A studio easel's mast slides up between two fixed guides, and canvas holders slide on the guides' outer edges. This is the right guide.

Datums: the mast's centreline, the guides' front plane, and the lower cross rail's centre.
- Mast: edge at 20 mm; groove 7 mm wide and 4 mm deep, starting 10 mm behind the front plane. Fully raised, its foot is at +672 mm.
- Holders: a tongue, 46 mm high, reaches in to 53 mm from a shoulder at 57 mm and lies 13 to 21.5 mm behind the front plane. It pulls forward with 1,250 N.
- Cross rails: front faces 24 mm back, centres at 0 and +830 mm. Screws come through them at 32 mm, 18 mm above and below each centre, and reach 19 mm in.
- Holders must not fall off the lower end.
- Damp and dry seasons; slides need about 0.5 mm of play.
- 3,000 a year.

One constant section lets a moulder cut the whole guide in a pass, so I put the mast's slide and the holders' slide into the same beech strip, 36 × 24 mm.

Toward the mast, a tongue 6.5 mm thick stands out 4 mm and runs in the 7 mm groove. On the outer edge, a rebate 4 mm deep leaves a lip 13 mm thick for the holders to hook behind. That lip is pulled across the grain, its weak direction: 1,250 × 2.25 / (46 × 13² / 6) = 2.2 MPa, where beech bears at least 7. The edges stand 0.5 mm clear of mast and holder.

The guide is 1,040 mm long, from 50 mm below the lower rail's centre. The fully raised mast still has 318 mm between the guides.

Pilots in the back, 19.5 mm deep, take the rail screws. One more in the rebate, 12 mm from the lower end, takes a pan-head screw that stops the holders.

CAD program (FreeCAD, mm):

```python
"""Right guide. The tongue carries the mast; the holders hook behind the outer lip.

x from the middle of its 36 mm width, 38.5 mm right of the mast's centreline; y from its front face;
z from its lower end, 50 mm below the lower rail's centre. STILE_Z, STRIP_Z and the rails' heights
are measured from the frame's pivot, 735 mm above the lower rail's centre.
"""

import FreeCAD as App
import Part
from FreeCAD import Vector

PLAY = 0.5
PILOT = 2.8
PAN_PILOT = 2.5
PLATE_PILOT = 18.5
STRIP_PILOT = 19.5
STILE_Z = -320
FRAME_RAIL_PITCH = 830
TOP_RAIL_Z, BOTTOM_RAIL_Z = STILE_Z + FRAME_RAIL_PITCH / 2, STILE_Z - FRAME_RAIL_PITCH / 2
MAST_W = 40
GUIDE_W = 36
GUIDE_L = 1040
GUIDE_T = 24
STRIP_Z = -785
GUIDE_X = (MAST_W + GUIDE_W) / 2 + PLAY
MAST_LIP, GUIDE_LIP, GROOVE_W, GROOVE_DEPTH, STRIP_EASE = 10, 13, 7, 4, 1  # the lips take the clamps' force across the grain
TONGUE_T = GROOVE_W - PLAY
GUIDE_SCREW_X, GUIDE_SCREW_PITCH = 32, 36
HOLDER_STOP_Y = 17
HOLDER_STOP_Z = 12


def pair(pitch):
    return (-pitch / 2, pitch / 2)


side = 1

tongue = Part.makeBox(
    2 * GROOVE_DEPTH, TONGUE_T, GUIDE_L,
    Vector(-side * GUIDE_W / 2 - GROOVE_DEPTH, MAST_LIP + GROOVE_W - TONGUE_T, 0),
)
rebate = Part.makeBox(
    2 * GROOVE_DEPTH, 2 * (GUIDE_T - GUIDE_LIP), GUIDE_L,
    Vector(side * GUIDE_W / 2 - GROOVE_DEPTH, GUIDE_LIP, 0),
)
screw_holes = [
    Part.makeCylinder(
        PILOT / 2, STRIP_PILOT,
        Vector(side * (GUIDE_SCREW_X - GUIDE_X), GUIDE_T, z - STRIP_Z + dz),
        Vector(0, -1, 0),
    )
    for z in (BOTTOM_RAIL_Z, TOP_RAIL_Z) for dz in pair(GUIDE_SCREW_PITCH)
]
holder_stop_hole = Part.makeCylinder(
    PAN_PILOT / 2, PLATE_PILOT,
    Vector(side * (GUIDE_W / 2 - GROOVE_DEPTH), HOLDER_STOP_Y, HOLDER_STOP_Z),
    Vector(-side, 0, 0),
)

guide = Part.makeBox(GUIDE_W, GUIDE_T, GUIDE_L, Vector(-GUIDE_W / 2, 0, 0))
long_edges = [e for e in guide.Edges if e.Length > GUIDE_W + 1]
guide = guide.makeFillet(STRIP_EASE, long_edges)
guide = guide.fuse(tongue).cut([rebate, *screw_holes, holder_stop_hole]).removeSplitter()

result = guide
Part.show(result)
```
